- Snaps one source's contacts open or shut. A slide pushes it past dead centre, then a sprung yoke throws it.
- Datum: its shaft's axis. Angles run anticlockwise from the slide's pin, seen from the side on which that pin stands out.
- Shaft 19.94 mm, with a key 6 wide and 10 long that reaches 12.5 from the axis.
- Slide's pin: 10 diameter, 21 from the axis, standing out on one face. Roller's pin: 10 diameter, at 24 and 92 degrees, on the other face.
- It swings 90 degrees, clockwise to open, with dead centre at 34. In both directions it may take the key along only after 45. With the contacts shut, the key stands at 238 degrees.
- Loads: 75 N m / 0.027 m = 2,780 N from the slide, 2,130 N from the spring, an estimated 55 N m on the key if a contact has welded.
- Room: 10.6 between roller and slide; from the axis 39 to the slide's guides, 36 to the yoke's springs, and 32 to a wall that neither arm swings toward.
- Needed: 600 a year.

What matters most here is lost motion: the springs alone must part the contacts. The keyway is therefore 45 degrees wider than the key. On opening, the crank is 45 − 34 = 11 degrees past dead centre, and already moving fast, when it picks the key up.

That keyway runs from 238 to 283 degrees, away from both pins, so it doesn't weaken the arms. The hub is 36 across and keeps 4.6 mm of steel outside it. On a welded contact the key presses with 55 / 0.01125 = 4,900 N on 2.5 × 10 mm, about 196 MPa. With the blows of each throw added, I choose 42CrMo4, nitrided.

A thickness of 10 fits the room and grips each pressed pin over a full diameter. The arms are 16 wide, which leaves 3 mm round the pins. The crank is milled from flat bar with its three bores in one set-up, so their distances hold. The keyway is broached, and the bores are honed after nitriding.

The part in OpenSCAD (millimetres):

```openscad
// Crank. Turns on its deck shaft. By the wide keyway it is 11 degrees past dead centre, and at speed, before it moves the shut blades.

$fn = 96;

PRESS = 0.02;  // by which a hole is reamed under its dowel pin
ROOT = 0.5;  // radius of the inside corners of nitrided pieces
ROTOR_SWING = 45;
DECK_SHAFT = 20;
DRIVE_KEY = 6;
KEY_ANGLE = 270;
CRANK_X = [19.5, 29.5];
CRANK_ARM = 21;
CRANK_SHUT = 32;
CRANK_SWING = 90;
CRANK_PIN = 10;
TOGGLE_ARM = 24;
DEAD_CENTRE = 34;  // degrees of the crank from shut; it takes the blades along only from 45 on
TOGGLE_ANGLE = 90 + DEAD_CENTRE - CRANK_SHUT;

pins = [[CRANK_ARM, 0], [TOGGLE_ARM, TOGGLE_ANGLE]];  // radius, angle

function turned(x, y, angle) =
    [x * cos(angle) - y * sin(angle), x * sin(angle) + y * cos(angle)];

// As wide as the key and its play.
module crank_keyway() {
    play = CRANK_SWING - ROTOR_SWING;
    first = KEY_ANGLE - CRANK_SHUT;
    depth = DECK_SHAFT / 2 + 3;
    half = DRIVE_KEY / 2 + 0.05;

    offset(r = ROOT) offset(delta = -ROOT)
        polygon([
            turned(5, -half, first),
            turned(depth, -half, first),
            for (k = [1, 4, 7]) turned(depth + 0.4, 0, first + play * k / 8),
            turned(depth, half, first + play),
            turned(5, half, first + play)
        ]);
}

module outline() {
    offset(r = -3.5) offset(delta = 3.5) {
        circle(18);
        for (pin = pins)
            rotate(pin[1])
                hull() {
                    circle(d = 16);
                    translate([pin[0], 0]) circle(d = 16);
                }
    }
}

module crank() {
    translate([0, 0, CRANK_X[0]])
        linear_extrude(CRANK_X[1] - CRANK_X[0])
            difference() {
                outline();
                circle(d = DECK_SHAFT);
                for (pin = pins)
                    rotate(pin[1]) translate([pin[0], 0])
                        circle(d = CRANK_PIN - PRESS);
                crank_keyway();
            }
}

crank();
```
